Under each drive wheel's arm, an indoor delivery robot has a service opening in its 6 mm bottom plate, through which technicians reach the axle clamp. We need a removable cover for it, 2,000 a year.

The plate's underside is 25 mm above the floor. Four M4 threads form a rectangle, 48 mm across the robot and 68 mm along it; take its middle as datum. The opening is 54 mm long. Across the robot it runs from 23 mm inboard to 34 mm outboard, where it joins the wheel's own cut-out, so that side can stay slightly open. Nothing may hang lower than 12 mm above the floor, as the robot crosses 10 mm door strips. The cover carries no load but its own weight, handling and the odd scrape, and meets mop water and dirt.

With no load to carry, this can be a light ABS moulding, coloured right through so that scrapes don't show bare material and no paint is needed.

A 60 x 80 mm flange, 2.5 mm thick, overlaps the opening and takes four M4 screws in 4.5 mm holes. It ends 30 mm outboard of the datum, which leaves 4 mm open towards the wheel and keeps it clear of the tyre's cut-out.

To stiffen it, the middle is a shallow cup, 56 x 58 mm and 9 mm deep, with the same 2.5 mm wall. Its lowest face is 16 mm above the floor, inside the limit. The sides taper by 3 degrees and the lower edge is well rounded, which lets the part leave a simple two-part mould and slide over what it touches.

A 6 mm hole through the middle of its floor drains the cup. Without it, mop water that the wheel throws in through the open side would stand up to 6.5 mm deep, about 17 ml. The hole lies along the mould's draw, so the mould stays in two parts.

The model, in CadQuery:

```python
"""Carrier cover, drawn upside down: the origin is the brief's datum, on the plate's underside, and +Z points to the floor."""

import cadquery as cq

SIDES = (-1, 1)
CLEAR = {3: 3.4, 4: 4.5, 5: 5.5, 6: 6.6, 8: 9}  # clearance holes for metric screws


def four(x, y):
    return [(sx * x, sy * y) for sx in SIDES for sy in SIDES]


COVER_SIZE = (60, 80)
COVER_H = 9
COVER_SCREWS = four(24, 34)
COVER_T = 2.5
COVER_DRAIN = 6  # lets mop water out of the cup
CLAMP_HATCH = (109, 54)


def cover_body(inset=0):
    profile = (
        cq.Sketch()
        .rect(COVER_SIZE[0] - 4 - 2 * inset, CLAMP_HATCH[1] + 4 - 2 * inset)
        .vertices()
        .fillet(6 - inset)
    )
    return (
        cq.Workplane("XY")
        .placeSketch(profile)
        .extrude(COVER_H - inset, taper=3)
        .faces(">Z")
        .edges()
        .fillet(3.5 - inset)
    )


cover = (
    cq.Workplane("XY")
    .box(*COVER_SIZE, COVER_T, centered=(True, True, False))
    .edges("|Z")
    .fillet(5)
    .faces(">Z")
    .workplane(origin=(0, 0, 0))
    .pushPoints(COVER_SCREWS)
    .hole(CLEAR[4])
    .union(cover_body())
    .cut(cover_body(COVER_T))
    .faces(">Z")
    .workplane(origin=(0, 0, 0))
    .hole(COVER_DRAIN)
)

result = cover
```
